A gripper's finger picks small parts off tables and reaches down beside them into holders. It's a wear part that gets changed. Two are needed a year.

Datum: the gripping face and the top of the carrier that moves the finger.
- Carrier socket: 12.2 mm thick, 28.2 wide, 22.5 deep, starting 2.9 behind the gripping face. A 3.4 mm side hole enters it 11 below the top and 9 behind the face.
- The carrier's top is 19 x 40 mm; stay within it.
- A rubber pad, 25 x 36 x 1.5 mm, is glued to the face and ends 53 above the carrier, at the fingertip.
- Force: 58 N, square to the pad's middle. The finger should bend well under 1 mm.
- The tip must be thin, 5 mm at most.
- Light weight helps; oily parts.

Thin at the tip, strong at the root: a wedge follows the bending moment. It tapers from 18 mm to 3 mm over its 53 mm and is 36 mm wide, like the pad.

Four openings leave two skins of 1.8 mm, tied by 1.6 mm ribs, which saves weight where the middle carries little. At the lowest opening, 58 N at 37.5 mm pulls on skins about 15 mm apart: 142 N, or 2 MPa, plus some 6 MPa as the skins bend between ribs. I expect 0.3 mm at the pad, to be tested. The softness is left to the rubber.

Such openings and two pieces a year suit nylon powder printing. A tenon of 12 x 28 x 22 mm carries the moment into the carrier, 2349 N mm on its section or 3.5 MPa. A single thread-forming screw from the side, in a 2.2 mm pilot hole, only keeps it from pulling out, so a change takes one screw.

The model, in CadQuery:

```python
"""Finger. Two nylon skins tied by ribs; under the full 58 N it gives 0.3 at the pad."""

import cadquery as cq

TIP_Z = 205
FINGER_Z = 152
FINGER_W = 36
FINGER_ROOT = 18
FINGER_SCREW_Z = 141
PILOT = 2.2

TENON = (12, 28, 22)

length, skin, screw_z = TIP_Z - FINGER_Z, 1.8, FINGER_SCREW_Z - FINGER_Z
back = lambda z: FINGER_ROOT - (FINGER_ROOT - 3) * z / length - skin

finger = (
    cq.Workplane("XZ")
    .polyline([(0, 0), (FINGER_ROOT, 0), (3, length), (0, length)])
    .close()
    .extrude(FINGER_W / 2, both=True)
)
tenon = (
    cq.Workplane("XZ")
    .polyline([(3, -TENON[2]), (3 + TENON[0], -TENON[2]), (3 + TENON[0], 1), (3, 1)])
    .close()
    .extrude(TENON[1] / 2, both=True)
)
finger = finger.union(tenon)

for z in (3, 13, 23, 33):
    window = (
        cq.Workplane("XZ")
        .polyline([(skin, z), (back(z), z), (back(z + 8.4), z + 8.4), (skin, z + 8.4)])
        .close()
        .extrude(FINGER_W / 2, both=True)
    )
    finger = finger.cut(window)

pilot = cq.Workplane("XZ", origin=(9, TENON[1] / 2, screw_z)).circle(PILOT / 2).extrude(12)
finger = finger.cut(pilot)

result = finger
```
